Your bracket joins a toothed belt to the sliding door that it drives. Datum: the robot's vertical axis, x towards the door, y to the side, heights from the bracket's middle; mm.

The door's frame has its back at x 119.5, with two 4.5 holes at y 155, heights ±13. The belt runs vertically, 10 wide, centred at y 158, with its smooth back at x 76.4 facing the door. A small clamp plate on the toothed side has two 3.4 holes at y 151 and 165, height 0.

The belt pulls up or down with at most 49 N, and the motor's encoder measures the door through this joint, so it should not flex. A post and rail fill the space up to y 142, and the robot's shell begins at radius 208. At the bottom of the stroke a gearbox screw's head, 7.6 across and centred at x 75, 14 below the middle, stands out to y 146.2. At the ends of the 315 stroke, belt wheels come within 28 above and 31 below the middle. Indoors; 2,000 a year.

The belt and the door frame are about 43 mm apart and both faces are upright, so I bend a U from 2 mm galvanised sheet. One leg lies against the frame, the other against the belt's back, and a web joins them on the outer side.

All three faces stand upright, so the belt pulls them edgewise. At 40 mm high the web's section modulus is 2 × 40²/6 = 533 mm³. A pull of 49 N over 42 mm gives 2.1 N m and about 4 MPa. The same sheet laid flat would see twenty times that in bending, and would nod at every start.

Twist counts for more than the web's bending. The leg on the frame takes the 2.1 N m as a twist between its screws and the web: 3 × 2,060/(40 × 2²) is about 39 MPa, and over 10 mm it gives way by about 0.1 mm at the belt. The web's plane lies 19 mm from the belt's pull, so the web twists too, under 0.9 N m over its 43 mm, and adds about 0.09 mm. The sheet bears this, and 0.19 mm is little in a stroke of 315.

The height also leaves 8 mm to the upper belt wheel and 11 mm to the lower one. The legs end at y 147, 5 mm from the post and rail, but the belt's leg passes only 0.8 mm from the gearbox screw's head. The frame's screws leave the arm 0.5 mm of slack each way, so this gap must be checked with the door fully down before they are finally tightened. The web slants, wider at the belt, to make room for the clamp's outer screw, and its corners stay inside 204 mm radius.

The model, in build123d:

```python
"""Belt arm. Its web stands upright, parallel to the belt's pull.

Heights here are from the floor, with the door shut: the arm's middle, the brief's zero, is at z 634.
"""

import math
from build123d import *

CLEAR = {3: 3.4, 4: 4.5, 5: 5.5, 6: 6.6}
SHEET = 2  # all small brackets
POST = 20
POST_Y = 132
CARRIER_X = 119.5
EAR_Y = 165
EAR_Z = 634
ARM_H = 40
EAR_SCREWS = [(155, EAR_Z + k * 13) for k in (-1, 1)]
DRIVE_X = 60
DRIVE_Y = POST_Y + POST / 2
BELT_PITCH = 5
PULLEY_TEETH = 20
PULLEY_R = BELT_PITCH * PULLEY_TEETH / (2 * math.pi)
BELT_Y = DRIVE_Y + 16
BELT_BACK = 0.5
BELT_CLAMP_Z = EAR_Z
BELT_CLAMP_PITCH = 14
SIDES = (-1, 1)
PX = (1, 0, 0)
NX = (-1, 0, 0)
PZ = (0, 0, 1)


def bores(places, way, d, depth):
    """Cuts round holes from the part in hand."""
    add([Solid.make_cylinder(d / 2, depth, Plane(at, z_dir=way)) for at in places], mode=Mode.SUBTRACT)


def folded(plane, corners, width, t=SHEET):
    """Sheet bent along the middle line through `corners`, inside radius t, `width` wide about the plane."""
    points = [Vector(*corner) for corner in corners]
    lefts = [Vector(PZ).cross(b - a).normalized() for a, b in zip(points, points[1:])]
    with BuildPart() as sheet:
        with BuildSketch(plane):
            with BuildLine():
                for face in (-t / 2, t / 2):
                    at = points[0] + lefts[0] * face
                    for corner, a, b in zip(points[1:], lefts, lefts[1:]):
                        radius = math.copysign(1.5 * t, a.cross(b).Z)
                        centre = corner + (a + b) * (radius / (1 + a.dot(b)))
                        bend = [centre + way * (face - radius) for way in (a, (a + b).normalized(), b)]
                        Line(at, bend[0])
                        at = ThreePointArc(*bend) @ 1
                    Line(at, points[-1] + lefts[-1] * face)
                for end in (0, -1):
                    Line(points[end] - lefts[end] * t / 2, points[end] + lefts[end] * t / 2)
            make_face()
        extrude(amount=width / 2, both=True)
    return sheet.part


BELT_FACE_X = DRIVE_X + PULLEY_R + BELT_BACK

near, far, inner = BELT_FACE_X + SHEET / 2, CARRIER_X - SHEET / 2, BELT_Y - 11
with BuildPart() as arm:
    add(folded(Plane.XY.offset(EAR_Z), [(near, inner), (near, BELT_Y + 19), (far, EAR_Y), (far, inner)], ARM_H))
    bores([(CARRIER_X, *at) for at in EAR_SCREWS], NX, CLEAR[4], SHEET)
    bores([(BELT_FACE_X, BELT_Y + k * BELT_CLAMP_PITCH / 2, BELT_CLAMP_Z) for k in SIDES], PX, CLEAR[3], SHEET)

result = arm.part
```
